- Covers a vertical slide's front, sides and left top; a separate hood closes the rest. It must lift off with the driver in place.
- Datum: x from the slide's middle, y to the rear, z from its lower edge.
- Back plate: edges x ±49.5, M3 threads at y -24, z 22, 99 and 176.
- Moving parts inside reach y = -77.5. The driver outside begins at y = -84.
- The driver's arm, 38 wide, passes through the front at z 24 to 36. It can rise 10 mm and travels 100 mm down.
- Ahead of y = -28, nothing left of x = 18 rises above z = 207.5; behind, a fixed plate starts at x = 9, z = 244.
- On the right, a belt drive rises to z = 276 over y -62 to 45, under the hood, whose top is at z = 283.5; its right side needs covering. The hood has an M3 thread there at y -54, z 271. The drive's motor, below z = 244 and behind y = 1.9, stands out to x = 51.8.
- 300 a year.

There are 6.5 mm between the slide's moving parts and the driver, which rules out anything thick. A 1.5 mm sheet of DC01 with its face at y = -80 leaves 1 mm inside and 4 mm outside.

The cover is a U, 102 mm wide, laser-cut and bent, with a top folded over the left part. Its rear is cut back to x = 8.5, to pass the fixed plate. The right wall runs on upward and back as one flat cheek to z = 283.5, so the belt drive's side needs no further piece and no joint.

The arm decides the front. A notch 41 mm wide runs from the lower edge to z = 48: 1.5 mm each side of the arm and 2 mm above its highest place. Being open below, it lets the cover lift straight off over the arm, once the hood is off, whose front edge hangs 1.5 mm above the cover's.

Three M3 screws a side go into the plate's edges, and a seventh ties the cheek to the hood.

CAD program (CadQuery, mm):

```python
"""Z cover."""

import cadquery as cq


def grid(us, vs):
    return [(u, v) for u in us for v in vs]


CLEARANCE = {3: 3.4, 4: 4.5, 5: 5.5, 6: 6.6, 8: 9, 10: 11}
SHEET = 1.5
SEAM = 0.5
Z_HALF, Z_FRONT, Z_PLATE_Y, Z_H = 49.5, -80, (-28, -20), 208
TOWER_X, TOWER_FRONT, TOWER_KNEE, TOWER_TOP = 20, -62, 238, 282
HOOD_REAR, HOOD_Z, HOOD_GUSSET = 45.5, 252.5, ((3, 252.5), (-19, 201))
Z_COVER_SCREWS, HOOD_SCREW = grid([-24], (22, 99, 176)), (-54, 271)
Z_COVER_NOTCH = (41, 48)
MOTOR_PLATE_X = 9


def block(x, y, z):
    return (
        cq.Workplane("XY")
        .box(x[1] - x[0], y[1] - y[0], z[1] - z[0], centered=False)
        .translate((x[0], y[0], z[0]))
    )


x, rear, bend, top = Z_HALF + SHEET, HOOD_GUSSET[1][0], 2 * SHEET, TOWER_TOP + SHEET
edge = Z_H + SHEET - bend
cheek_points = [
    (Z_FRONT + bend, HOOD_GUSSET[1][1]),
    (Z_FRONT + bend, Z_H + 7),
    (TOWER_FRONT - SHEET, TOWER_KNEE),
    (TOWER_FRONT - SHEET, top),
    (HOOD_REAR, top),
    (HOOD_REAR, HOOD_Z),
    *HOOD_GUSSET,
]

# front and side walls, bent from one sheet
walls = (
    cq.Workplane("XY")
    .moveTo(-x, rear)
    .lineTo(-x, Z_FRONT + bend)
    .tangentArcPoint((bend, -bend))
    .lineTo(x - bend, Z_FRONT)
    .tangentArcPoint((bend, bend))
    .lineTo(x, rear)
    .lineTo(Z_HALF, rear)
    .lineTo(Z_HALF, Z_FRONT + bend)
    .tangentArcPoint((-SHEET, -SHEET))
    .lineTo(bend - x, Z_FRONT + SHEET)
    .tangentArcPoint((-SHEET, SHEET))
    .lineTo(-Z_HALF, rear)
    .close()
    .extrude(edge)
)

# lid, bent over the front edge
lid = (
    cq.Workplane("YZ", origin=(bend - x, 0, 0))
    .moveTo(Z_FRONT, edge - 5)
    .lineTo(Z_FRONT, edge)
    .tangentArcPoint((bend, bend))
    .lineTo(rear, Z_H + SHEET)
    .lineTo(rear, Z_H)
    .lineTo(Z_FRONT + bend, Z_H)
    .tangentArcPoint((-SHEET, -SHEET))
    .lineTo(Z_FRONT + SHEET, edge - 5)
    .close()
    .extrude(x - bend + TOWER_X - SHEET - SEAM)
)

# tall cheek on the right side
cheek = (
    cq.Workplane("YZ", origin=(Z_HALF, 0, 0))
    .polyline(cheek_points)
    .close()
    .extrude(SHEET)
    .edges(cq.selectors.NearestToPointSelector((Z_HALF + SHEET / 2, *HOOD_GUSSET[0])))
    .fillet(6)
    .edges(cq.selectors.NearestToPointSelector((Z_HALF + SHEET / 2, HOOD_REAR, HOOD_Z)))
    .fillet(2)
    .edges("|X and >Z")
    .fillet(3)
)

notch = (
    cq.Workplane("XZ", origin=(0, Z_FRONT + SHEET, 0))
    .rect(Z_COVER_NOTCH[0], 2 * Z_COVER_NOTCH[1])
    .extrude(SHEET)
    .edges("|Y")
    .fillet(2)
)

cover_screws = (
    cq.Workplane("YZ", origin=(-x, 0, 0))
    .pushPoints(Z_COVER_SCREWS)
    .circle(CLEARANCE[3] / 2)
    .extrude(2 * x)
)
hood_screw = (
    cq.Workplane("YZ", origin=(Z_HALF, 0, 0))
    .pushPoints([HOOD_SCREW])
    .circle(CLEARANCE[3] / 2)
    .extrude(SHEET)
)

cover = (
    walls
    .union(lid)
    .union(block((-x, -Z_HALF), (Z_FRONT + bend, rear), (edge, Z_H + SHEET)))
    .cut(block((MOTOR_PLATE_X - SEAM, TOWER_X), (Z_PLATE_Y[0], rear), (Z_H, top)))
    .union(cheek)
    .cut(notch)
    .cut(cover_screws)
    .cut(hood_screw)
)

result = cover
```
